A plastic body weighing about 1.7 kg hangs from the front of a robot's metal column, its centre of mass some 200 mm ahead, which makes 3.3 N m. It is held only by its rear wall, 4 mm of ABS that reaches up to z = 128 above the counter. Behind that wall the column offers a flat 44 mm wide, up to z = 82, with four M4 threads at x = ±12, z = 52 and 72. An 8 mm cable bush passes through at x = 0, z = 62. Something must go between the screws and the wall, on the inside, so that the plastic is not pulled through or bent forward round the screws. A 2 mm bracket shares the same screws. 100 a year are needed.

The body's weight tries to tip the wall forward, away from the flat, and the soft ABS would creep round four screw heads. A stiff plate in front of the wall takes the pull over a wide area. It has no feature outside its plane, so it is laser cut from 5 mm aluminium sheet, 5052.

It reaches to z = 125, just short of the wall's top, because it is the upper part of the wall that pulls forward. There it is 82 mm wide, nearly twice the column's flat. It narrows to 42 mm at its lower edge, at z = 46.

If the whole 3.3 N m crosses the plate at the upper screws, the section is 82 mm less two 4.5 mm holes, 73 × 5² / 6 = 304 mm³, and the stress is 11 MPa. A knock of several times the weight is still safe for the plate. The cable bush has a hole of 8.5 mm.

The part in FreeCAD (millimetres):

```python
"""Clamp plate."""

import math

import FreeCAD as App
import Part
from FreeCAD import Vector

BUSH_HOLE = 8
PAD_SCREWS, PAD_CABLE_Z = [(x, z) for x in (-12, 12) for z in (52, 72)], 62
BULKHEAD_TOP = 128
CLAMP, CLAMP_OUTLINE = 5, ((21, 46, 4), (41, 70, 10), (41, BULKHEAD_TOP - 3, 6))  # the plate that spreads the four screws' pull over the bulkhead
CLEAR = {2.5: 2.9, 3: 3.4, 4: 4.5, 5: 5.5, 6: 6.6}


def rounded(corners):
    """A flat outline through corners (x, y) or (x, y, radius)."""
    points = [Vector(corner[0], corner[1], 0) for corner in corners]
    bends = []
    for i, corner in enumerate(corners):
        point = points[i]
        if len(corner) == 2:
            bends.append([point])
            continue
        radius = corner[2]
        back = (points[i - 1] - point).normalize()
        ahead = (points[(i + 1) % len(points)] - point).normalize()
        half = back.getAngle(ahead) / 2
        start = point + back * (radius / math.tan(half))
        middle = point + (back + ahead).normalize() * (radius / math.sin(half) - radius)
        end = point + ahead * (radius / math.tan(half))
        bends.append([start, middle, end])
    edges = []
    for i, bend in enumerate(bends):
        edges.append(Part.LineSegment(bends[i - 1][-1], bend[0]).toShape())
        if len(bend) == 3:
            edges.append(Part.Arc(*bend).toShape())
    return Part.Face(Part.Wire(edges))


def both_sides(corners):
    return [*corners, *((-x, *rest) for x, *rest in reversed(corners))]


def pad_drilled(corners, thickness):
    """A plate with the holes for the four screws and the cable. It is drawn lying down: y here is the height z above the counter, and z the thickness."""
    plate = rounded(both_sides(corners)).extrude(Vector(0, 0, thickness))
    holes = []
    for (x, y), d in (((0, PAD_CABLE_Z), BUSH_HOLE + 0.5), *((spot, CLEAR[4]) for spot in PAD_SCREWS)):
        holes.append(Part.makeCylinder(d / 2, thickness + 2, Vector(x, y, -1)))
    return plate.cut(holes)


def make_clamp_plate():
    return pad_drilled(CLAMP_OUTLINE, CLAMP)


result = make_clamp_plate()
Part.show(result)
```
